Floor on which foam rings (33 mm across, 4 mm thick) slide from a magazine to a toy's mouth.

- Datum: ear axis and deck top; (x left, y back), z up.
- Magazine: bore at (0, 5), 34.5 mm at its top and 35.8 mm at its foot. Channel roof at z 5; screws 2.3 mm at (±23, 3).
- Driven roller from above: (-23.7, -12.9), with a 13.4 mm flange level with the deck.
- Idler, 13 mm: (22.2, -13), on a 1.5 mm pin; its gate mark needs 0.5 mm below it.
- Feeder below: nylon, 28.2 mm wide, strokes 18 mm along y. Its 4 mm tooth stands up through the deck from y 5 to 29.
- Gear pins from below, 1.5 mm, to z -1.1: (0, -6.9), (-6.3, -17.7), (-16.4, -20.5). Gear tops at z -4.8, -4.5, -1.9.
- Head: ledges at (±11, -39), tail slots at (±9, 23), side slots at x ±35.5, to y ±4.5.
- Load: 9 N from the feeder in a jam. 100,000 a year.

Rings slide on top, a feeder below, and gear pins end in the plate, so one ABS moulding ties them together. The plate is 1.5 mm thick.

On top, a curved wall behind the magazine catches each ring. It flares upward, wider than the magazine, so no ring hangs on its edge. Two guides lead the ring out past the rollers.

Below, two rails stand 28.7 mm apart. The feeder has 0.5 mm between them, because nylon swells when it takes up water. A 4.3 mm slot for its tooth runs out through the tail.

Short bosses reach down to the gears and steady their pins. Only the pin of the last mesh has a close hole, 1.52 mm; the other two have 1.65 mm and take up scatter. The idler stands on a boss 0.55 mm high, which clears its gate mark. Side tabs, nose and tail slide into the head without screws.

CAD program (build123d, mm):

```python
"""Deck. x and y are the brief's; z counts from the ground, so the deck's top lies at 188.8."""

import math
from functools import cache
from build123d import *

RIB = 1.2
DRAFT = 1.0  # degrees, on shells
FINE_DRAFT = 0.7  # degrees, on ribs, posts and bores
GATE_ROOM = 0.55
PLAY = 0.25  # running fits
SEAT = 0.1  # seats and cemented pegs
LEAD_IN = 0.3
CLEARANCE_D = 2.6
POST_D = 4.4
MODULE = 0.5
PINION = 10
FEED_PINION = 12
WHEEL = 32
BIG_WHEEL = 40
FEED_WHEEL = 48
OUTPUT_PLAY = 0.08  # the last mesh of each train is set closer by this, since its bearings give way under load
STAGE = 2.6
GEAR_BOSS_D = 3.35
PIN_SEAT, PIN_GUIDE = 1.48, 1.52  # the idler's pin is pressed into a blind seat, and the gears' pins end in guides
PIN_GUIDES = (PIN_GUIDE, 1.65, 1.65)  # from the last mesh back: one close guide locates the deck, and the others take up the scatter of the pins' distances
DECK_Z, DECK_T, CHANNEL_H = 188.8, 1.5, 5
DECK = [(17.6, -45.9, 1), (17.6, -32), (26, -27), (34.6, -12), (34.6, -4.4), (38.2, -4.4), (38.2, 4.4), (34.6, 4.4), (34.6, 6.5), (21, 8.5), (17, 20.5), (6, 28.3)]
MAGAZINE_Y = 5
MAGAZINE_D = 34.5
IDLER_AT = (22.2, -13)
IDLER_BOSS_Z = DECK_Z + GATE_ROOM
TYRE_FLANGE_D = 13.4
FEED_Y = 8
FEED_R = 9
FEED_TRAIN = [(FEED_WHEEL, FEED_PINION, -90), (BIG_WHEEL, PINION, -120), (WHEEL, PINION, -165), (WHEEL, PINION, 134)]
FEEDER_X = 14.1
FEEDER_T = 2.4
TOOTH_W = 4
TOOTH_FACE = 6
TOOTH_END = 11.9
LAUNCHER_SCREW = (23, 3)
FEED_PIN_Z = 175.7
FEED_PIN_L = 12
IDLER_PIN_Z = 186.8
PLAN = Plane.XY
SUBTRACT = Mode.SUBTRACT


def slope(degrees):
    return math.tan(math.radians(degrees))


def turn(point, degrees):
    c, s = math.cos(math.radians(degrees)), math.sin(math.radians(degrees))
    return point[0] * c - point[1] * s, point[0] * s + point[1] * c


def rectangle(u0, v0, u1, v1, radius=0):
    return [(u0, v0, radius), (u1, v0, radius), (u1, v1, radius), (u0, v1, radius)]


def flipped(points, side=-1):
    return [(side * u, *rest) for u, *rest in points]


def outline(points, grow=0.0):
    """The closed wire through corners (u, v) or (u, v, radius), moved outward by grow."""
    corners = [Vector(p[0], p[1]) for p in points]
    sense = math.copysign(1, sum(a.cross(b).Z for a, b in zip(corners, corners[1:] + corners[:1])))
    runs = []
    for k, corner in enumerate(corners):
        come, go = (corner - corners[k - 1]).normalized(), (corners[(k + 1) % len(corners)] - corner).normalized()
        bend = math.atan2(come.cross(go).Z, come.dot(go))
        corner += Vector(come.Y + go.Y, -come.X - go.X) * (sense * grow / (1 + come.dot(go)))
        radius = points[k][2] if len(points[k]) > 2 else 0
        if radius:
            radius = max(radius + grow * sense * math.copysign(1, bend), 0.2)
            lead = radius * math.tan(abs(bend) / 2)
            runs.append([corner - come * lead, corner + (go - come).normalized() * (radius / math.cos(bend / 2) - radius), corner + go * lead])
        else:
            runs.append([corner])
    edges = []
    for run, following in zip(runs, runs[1:] + runs[:1]):
        edges += [Edge.make_three_point_arc(*run)] if len(run) == 3 else []
        edges.append(Edge.make_line(run[-1], following[0]))
    return Wire(edges)


def prism(plane, points, start, end, draft=0.0, grow=0.0):
    """An outline drawn on plane and extruded from start to end; it narrows toward end by the draft."""
    first = plane.offset(start) * outline(points, grow)
    if not draft:
        return Solid.extrude(Face(first), plane.z_dir * (end - start))
    return Solid.make_loft([first, plane.offset(end) * outline(points, grow - abs(end - start) * slope(draft))], ruled=True)


def rod(plane, at, d, start, end, draft=0.0):
    """A round of diameter d at start, normal to plane; it narrows toward end by the draft."""
    base, length = axis_plane(plane, at, start, end), abs(end - start)
    return Solid.make_cone(d / 2, d / 2 - length * slope(draft), length, base) if draft else Solid.make_cylinder(d / 2, length, base)


def turned(profile, plane=PLAN, grow=0.0):
    """A profile of (radius, height) corners revolved about the plane's normal."""
    section = Plane(plane.origin, plane.x_dir, -plane.y_dir) * outline(profile, grow)
    return Solid.revolve(Face(section), 360, Axis(plane.origin, plane.z_dir))


def axis_plane(plane, at, start, end):
    return Plane(plane.from_local_coords((*at, start)), plane.x_dir * 0.8 + plane.y_dir * 0.6, plane.z_dir * math.copysign(1, end - start))


def bore(plane, at, d, floor, mouth, draft=FINE_DRAFT):
    """A drafted hole of diameter d at its floor, with a lead-in at its mouth."""
    length = abs(mouth - floor)
    r = d / 2 + length * slope(draft)
    return turned([(0, 0), (d / 2, 0), (r, length - LEAD_IN), (r + 0.7 * (LEAD_IN + 0.1), length + 0.1), (0, length + 0.1)], axis_plane(plane, at, floor, mouth))


def train(start, stages):
    """The centres of a gear train, from its last wheel back to the motor."""
    centres = [start]
    for k, (wheel, pinion, way) in enumerate(stages):
        step = turn((MODULE * (wheel + pinion) / 2 - (0 if k else OUTPUT_PLAY), 0), way)
        centres.append((centres[-1][0] + step[0], centres[-1][1] + step[1]))
    return centres


FEED_CENTRES = train((0, FEED_Y), FEED_TRAIN)
ROLLER_AT = FEED_CENTRES[-1]
DECK_UNDER, COVER_Z = DECK_Z - DECK_T, DECK_Z + CHANNEL_H
FEEDER_Z = DECK_UNDER - 0.2 - FEEDER_T
FEED_LEVELS = [DECK_UNDER - 0.4 - k * STAGE for k in range(2)]  # the upper faces of the first two wheels
FEED_PINION_TOP = FEEDER_Z - 0.7  # the feeder passes over it


def symmetric(points):
    return points + flipped(points)[::-1]


def launcher_screws():
    return [(side * LAUNCHER_SCREW[0], LAUNCHER_SCREW[1]) for side in (1, -1)]


@cache
def make_deck():
    r, tooth = MAGAZINE_D / 2, TOOTH_W / 2 + 0.15
    gear_tops = (FEED_PINION_TOP, *FEED_LEVELS[::-1])
    with BuildPart() as deck:
        with BuildSketch(PLAN.offset(DECK_UNDER)):
            add(Face(outline(symmetric(DECK))))
        extrude(amount=DECK_T)
        seat = [(r, IDLER_AT[1] + 8), (r, MAGAZINE_Y + r, r - 0.1), (-r, MAGAZINE_Y + r, r - 0.1), (-r, IDLER_AT[1] + 8)]
        funnel = prism(PLAN, seat, DECK_Z, COVER_Z, -8)  # wider at its top than the magazine, so that no ring hangs on it
        add(prism(PLAN, seat, DECK_Z, COVER_Z, DRAFT, RIB + 0.6) - funnel - prism(PLAN, rectangle(-30, -30, 30, seat[0][1] + 0.5), DECK_Z, COVER_Z))
        for side in (1, -1):
            add(prism(PLAN, flipped(rectangle(r, -31, r + RIB, IDLER_AT[1] - 8), side), DECK_Z, COVER_Z, FINE_DRAFT))  # exit guides
            add(prism(PLAN, flipped(rectangle(FEEDER_X + PLAY, -6.5, FEEDER_X + PLAY + RIB, 19.5), side), DECK_UNDER, FEEDER_Z + 0.2))  # the feeder's rails
        add([rod(PLAN, at, 5.3, DECK_Z, COVER_Z, DRAFT) for at in launcher_screws()])
        add([rod(PLAN, at, GEAR_BOSS_D, top + 0.2, DECK_UNDER, -FINE_DRAFT) for at, top in zip(FEED_CENTRES[1:4], gear_tops)])
        add(rod(PLAN, IDLER_AT, POST_D, DECK_UNDER - 2, IDLER_BOSS_Z))
        add(prism(PLAN, rectangle(-tooth, FEED_Y - FEED_R + TOOTH_FACE - 0.6, tooth, FEED_Y + FEED_R + TOOTH_END + 0.6), DECK_UNDER - 1, COVER_Z), mode=SUBTRACT)
        add([bore(PLAN, at, CLEARANCE_D - 0.1, DECK_UNDER, COVER_Z) for at in launcher_screws()], mode=SUBTRACT)
        add([bore(PLAN, at, d, FEED_PIN_Z + FEED_PIN_L + SEAT, top + 0.2, 0) for at, top, d in zip(FEED_CENTRES[1:4], gear_tops, PIN_GUIDES)], mode=SUBTRACT)
        add([bore(PLAN, IDLER_AT, PIN_SEAT, IDLER_PIN_Z, IDLER_BOSS_Z, 0), rod(PLAN, ROLLER_AT, TYRE_FLANGE_D + 1, DECK_UNDER, DECK_Z)], mode=SUBTRACT)
    return deck.part


result = make_deck()
```
